Design the plate that carries all the electronics inside a small robot's sealed hull. Datum: front axle, y rearward, x to the left, mm.

It rests on six M4 standoffs at x ±98, y 83, 272, 392, 8 mm above the hull's aluminium floor. The hull's opening and the room below it are clear for x ±111 and y 74 to 408. The loaded plate is lowered in last, past a motor mount 76 wide that reaches back to y 128.

M3 fixing points:
- two boards centred at (-48, 200) and (12, 200), holes 44 × 90
- one board at (75, 176), holes at x ±27, y -82, 0, 82 from its centre
- seven units, in pairs: (-98, 300) (-6, 300); (-91, 362) (-13, 362); (6, 360) (90, 360); (10, 294) (46, 294); (58, 294) (94, 294); (-93, 131) (-93, 229); (-102.5, 106) (-44.5, 106)

The last pair holds a brake resistor that sheds up to 38 W downhill and needs a heat sink. The robot drives at up to 0.5 m/s, on a 50 m tether. Twenty a year.

One flat plate can hold everything and spread the resistor's heat, so I laser-cut it from 3 mm 5052-H32 aluminium. It is 214 mm wide and runs from y 77 to 400.

A notch 80 mm wide, back to y 134, splits the front into two arms. It clears the motor mount by 2 mm on each side and 6 mm behind, so the loaded tray can go straight down.

All 28 fixing points are M3 threads cut through the plate. Three millimetres give six turns, enough for boards and small units, and no nuts are needed underneath, where nobody can reach once the tray is in. The standoff holes are 4.5 mm.

Six windows with rounded corners lie under the three boards and two of the units. They let air through and save mass. The metal round the resistor stays whole, since heat has to spread from there.

The plate isn't heat sink enough by itself. At full speed the tether ends a descent after 100 s, in which 38 W brings 3.8 kJ. Spread over the whole plate, 0.37 kg, that would be only 12 K. But 3 mm of aluminium carries heat off slowly: in that time about a quarter gets past the resistor's arm. The rest would heat arm and resistor, 56 J/K together, by some 50 K, and the foot of the safety relay, which stands on the same arm. So an aluminium block 50 × 30 × 7.5 mm, 30 g, is bonded under the plate below the resistor with heat-conducting epoxy, to lead the heat into the hull. It ends 0.5 mm above the floor, and heat-conducting putty fills that gap as the tray is lowered. The putty doesn't set, so the tray comes out again.

At 38 W, glue, block and putty take 3 + 1 + 4 = 8 K, and the floor round the block, 4 mm thick, warms by some 20 K in 100 s. That holds the arm to about 28 K, even if no heat went off through the plate. The hull's designer is asked to keep paint off the floor under the block, 50 × 30 mm centred at (-73.5, 106): 0.08 mm of it would add 10 K.

The part in FreeCAD (millimetres):

```python
"""Tray. Its two arms pass the motor mount. It also spreads the brake resistor's heat. z is measured from the ground, 84.5 below the front axle."""

import math

import FreeCAD as App
import Part
from FreeCAD import Vector

CLEARANCE = {2: 2.4, 2.5: 2.9, 3: 3.4, 4: 4.5, 5: 5.5, 6: 6.6, 8: 9}


def grid(us, vs):
    return [(u, v) for u in us for v in vs]


def both(v):
    return (-v, v)


def place(x, y, turn=0):
    return App.Placement(Vector(x, y, 0), App.Rotation(Vector(0, 0, 1), turn))


def spot(at, u, v):
    """The tray's x and y of a point given in a unit's own frame."""
    p = at.multVec(Vector(u, v, 0))
    return p.x, p.y


TRAY_Z, TRAY_T, TRAY_POSTS = 52, 3, grid(both(98), (83, 272, 392))
AXIS_HOLES = grid(both(45), both(22))
POWER_HOLES = grid((-82, 0, 82), both(27))
HULL_BOARDS, POWER_AT = [place(x, 200, 90) for x in (-48, 12)], place(75, 176, 90)
BOARD_POSTS = [spot(b, *h) for b, holes in (*[(b, AXIS_HOLES) for b in HULL_BOARDS], (POWER_AT, POWER_HOLES)) for h in holes]
UNITS = {"Computer": (place(-52, 300), 84, 62, 34), "Tether modem": (place(-52, 362), 70, 44, 22), "Track driver": (place(48, 360), 76, 52, 26), "Contactor": (place(28, 294), 28, 44, 42),
         "Converter": (place(76, 294), 28, 54, 18), "Safety relay": (place(-93, 180, 90), 90, 22.5, 71), "Brake resistor": (place(-73.5, 106), 50, 16, 16)}  # place, length, width, height
UNIT_SCREWS = [spot(at, x, 0) for at, length, _, _ in UNITS.values() for x in both(length / 2 + 4)]
HEAT_BLOCK = (50, 30, 7.5)  # under the brake resistor; putty fills the last 0.5 to the hull's floor


def plate(*corners):
    """A plate as thick as the tray, with square corners; the third number rounds each corner."""
    points = [Vector(u, v, TRAY_Z) for u, v, _ in corners]
    arcs = []
    for i, (p, corner) in enumerate(zip(points, corners)):
        r = corner[2]
        back = (points[i - 1] - p).normalize()
        ahead = (points[(i + 1) % len(points)] - p).normalize()
        middle = p + (back + ahead) * (r * (1 - math.sqrt(0.5)))
        arcs.append((p + back * r, middle, p + ahead * r))
    edges = []
    for i, arc in enumerate(arcs):
        edges.append(Part.Arc(*arc).toShape())
        edges.append(Part.LineSegment(arc[2], arcs[(i + 1) % len(arcs)][0]).toShape())
    return Part.Face(Part.Wire(edges)).extrude(Vector(0, 0, TRAY_T))


def mirrored(*corners):
    """A plate from its half at positive u."""
    return plate(*corners, *[(-u, v, r) for u, v, r in reversed(corners)])


def window(at, size, r):
    u, v = size[0] / 2, size[1] / 2
    return plate((-u, -v, r), (u, -v, r), (u, v, r), (-u, v, r)).transformed(at.toMatrix())


def drills(points, d):
    return [Part.makeCylinder(d / 2, TRAY_T, Vector(x, y, TRAY_Z)) for x, y in points]


tray = mirrored((40, 134, 4), (40, 77, 4), (107, 77, 4), (107, 400, 6))

length, width, height = HEAT_BLOCK
corner = UNITS["Brake resistor"][0].Base + Vector(-length / 2, -width / 2, TRAY_Z - height)
tray = tray.fuse(Part.makeBox(length, width, height, corner))  # a piece of its own, bonded on

cuts = []
for at, size in [*grid(HULL_BOARDS, [(104, 34)]), *grid([POWER_AT * place(u, 0) for u in both(41)], [(72, 42)]), (UNITS["Computer"][0], (68, 44)), (UNITS["Tether modem"][0], (56, 30))]:
    cuts.append(window(at, size, 6))  # windows for air, and to save mass
cuts += drills(TRAY_POSTS, CLEARANCE[4])
cuts += drills(BOARD_POSTS + UNIT_SCREWS, 3)  # tapped M3, through

result = tray.cut(cuts).removeSplitter()
Part.show(result)
```
